- This piece closes the top of a heated cabinet's rear side and carries the lid's two hinges.
- Datum: heights from the floor, x from the cabinet's middle, depth from the same middle.
- Side walls: inner faces at x ±628.5, rear edges 370 mm back. The bar's rear face is flush with those edges.
- Top plate: slopes up to the rear at 10°. Its upper face is 960 mm high at a depth of 367 mm, and nothing may stand above it.
- Removable back panel below: top edge at 904.2 mm. Five screw tabs for it, 40 mm wide, are fixed to the bar's inner face and reach up to 920 mm.
- Hinges: middles at x -440 and 160, each with three M5 screws 35 mm apart at a height of 944 mm and its pin 30 mm higher. The screws go in from outside, with nobody holding a nut inside.
- Load: two 150 N gas springs push on the lid, and people push on it when open, so allow 300 N a hinge in any direction.
- Quantity: 400 a year.

With the back panel off, this strip stiffens the rear edge of the cabinet's top, and the lid hangs on it. It is a flat bar, 1,257 x 55 mm, cut by laser from 3.04 mm DC01 sheet and welded to the top plate and both walls.

The hinge's pin lies 30 mm above its screws. If it is pulled straight back with 300 N, and only the 59 mm of metal between the outer screws resists, the stress is 300 x 30 / (59 x 3.04² / 6) = 99 MPa.

The six holes are 5.5 mm, for M5 screws into nuts welded on the inner face. The top edge is cut square at the height that the sloping plate has at the bar's inner face, so no corner stands above the slope. The lower edge, at 905 mm, leaves 0.8 mm to the panel and a 15 mm overlap for its tabs. The bar is powder-coated with the cabinet.

The part in FreeCAD (millimetres):

```python
"""Hinge bar, drawn lying flat: x from the cabinet's middle, y the height from the floor, z forward from the bar's rear face."""

import FreeCAD as App
import Part
from FreeCAD import Vector
from math import cos, radians, tan

SIDES = (-1, 1)
THIN = 1.52
THICK = 3.04
CLEAR = {3: 3.4, 4: 4.5, 5: 5.5, 6: 6.6, 8: 9}
HALF_W = 630
HALF_D = 370
FRONT_TOP = 830
SLOPE = 10
RISE = tan(radians(SLOPE))
RIM = App.Placement(Vector(0, 0, FRONT_TOP + HALF_D * RISE), App.Rotation(Vector(1, 0, 0), SLOPE))
BACK_Y = HALF_D - THICK
HINGE_BAR_Z = 905
CX = -140
FRAME_W = 14.5
HINGE_X, HINGE_T, HINGE_REACH, HINGE_HOLES = 300, 3, 30, (-35, 0, 35)
PIN_W = FRAME_W - HINGE_T / 2
PIN_U = (HALF_D + HINGE_T / 2) / cos(radians(SLOPE)) + PIN_W * RISE
PIN = RIM.multVec(Vector(CX, PIN_U, PIN_W))


def top(y, w=0):
    """Height from the floor, at depth y, of the plane w above the top plate's upper face."""
    return RIM.Base.z + y * RISE + w / cos(radians(SLOPE))


def holes(d, points, t):
    return [Part.makeCylinder(d / 2, t + 2, Vector(x, y, -1)) for x, y in points]


plan = Part.makeBox(
    2 * (HALF_W - THIN), top(BACK_Y) - HINGE_BAR_Z, THICK,
    Vector(THIN - HALF_W, HINGE_BAR_Z, 0),
)
result = plan.cut(
    holes(CLEAR[5], [(CX + s * HINGE_X + x, PIN.z - HINGE_REACH) for s in SIDES for x in HINGE_HOLES], THICK)
)
Part.show(result)
```
